A hip drive of an exoskeleton hangs between two equal bars under a cross beam of the back frame. Please design the bar.

Origin on the hip axis, x forward, z up. The beam is a 31.75 mm tube of 42CrMo4 that runs through the bar at (15, 120) and is welded to it. The drive is held by two 8 mm shoulder screws, at (-2.3, 37.9) and (-4.3, 69.9), which must fit without play. The drive's case lies flat against the bar's inner face, and a 34 mm round boss on it comes through the bar's plane at the origin.

With all the weight on one leg, a bar takes 5.7 kN along its length. Half the joint's holding torque, 76 N m, comes on top through the screws. The frame is hardened to a yield of 750 MPa after welding. Quantity: four a year.

All forces lie in the bar's plane, so a flat plate is enough: 5 mm 42CrMo4, laser cut, which welds and hardens with the beam.

The outline runs like a belt round three circles: 12 mm radius at each screw, and 20.9 mm at the beam, which leaves a 5 mm rim round the tube. The lower end stays 9 mm clear of the drive's boss. The beam's hole is 0.1 mm over size for welding.

Each screw hole takes about 2.4 kN from the torque (76 N m over 32 mm) and 2.9 kN from the pull. Together that is 3.7 kN, or 93 MPa on 8 × 5 mm.

A 16 mm hole lightens the plate between the upper screw and the beam. Beside it 22 mm of width is left: 5.7 kN gives 52 MPa and 76 N m about 68, so 120 MPa in all.

The screw holes are reamed through both bars together after welding and honed after hardening, because two plates finished singly would not line up.

CAD program (CadQuery, mm):

```python
"""Hip bar."""

import math
import cadquery as cq


def sin(degrees):
    return math.sin(math.radians(degrees))


def cos(degrees):
    return math.cos(math.radians(degrees))


GIRDER = (31.75, 1.6)
WELD_GAP = 0.1
HIP_SLANT, KNEE_SLANT = 17.5, 14
BOLT_ANGLE = KNEE_SLANT
BOLTS = (38, 70)
BOLT_HOLE = 8
LUG_T = 5
BAR_R = 12
RIM = 5
HOOP_Z = 120
BEAM_X = 15


def round_about(plane, circles):
    """An outline as of a belt that runs anticlockwise round circles (x, y, radius)."""
    runs = []
    for (x0, y0, r0), (x1, y1, r1) in zip(circles, circles[1:] + circles[:1]):
        turn = math.atan2(y1 - y0, x1 - x0) - math.acos((r0 - r1) / math.hypot(x1 - x0, y1 - y0))
        out = cq.Vector(math.cos(turn), math.sin(turn))
        runs.append((cq.Vector(x0, y0) + out * r0, cq.Vector(x1, y1) + out * r1))
    outline = cq.Workplane(plane).moveTo(runs[0][0].x, runs[0][0].y)
    for (_, end), (start, _) in zip(runs, runs[1:] + runs[:1]):
        outline = outline.lineTo(end.x, end.y).tangentArcPoint((start.x, start.y), relative=False)
    return outline.close()


def on_bolt_line(distance, angle=BOLT_ANGLE):
    return distance * sin(angle), distance * cos(angle)


HIP_BOLTS = [on_bolt_line(s, BOLT_ANGLE - HIP_SLANT) for s in BOLTS]


def make_hip_bar():
    return (
        round_about("XZ", [(*HIP_BOLTS[0], BAR_R), (BEAM_X, HOOP_Z, GIRDER[0] / 2 + RIM), (*HIP_BOLTS[1], BAR_R)])
        .pushPoints([(BEAM_X, HOOP_Z)])
        .circle((GIRDER[0] + WELD_GAP) / 2)
        .pushPoints([((HIP_BOLTS[1][0] + BEAM_X) / 2, (HIP_BOLTS[1][1] + HOOP_Z) / 2 - 5)])
        .circle(16 / 2)
        .pushPoints(HIP_BOLTS)
        .circle(BOLT_HOLE / 2)
        .extrude(LUG_T / 2, both=True)
    )


result = make_hip_bar()
```
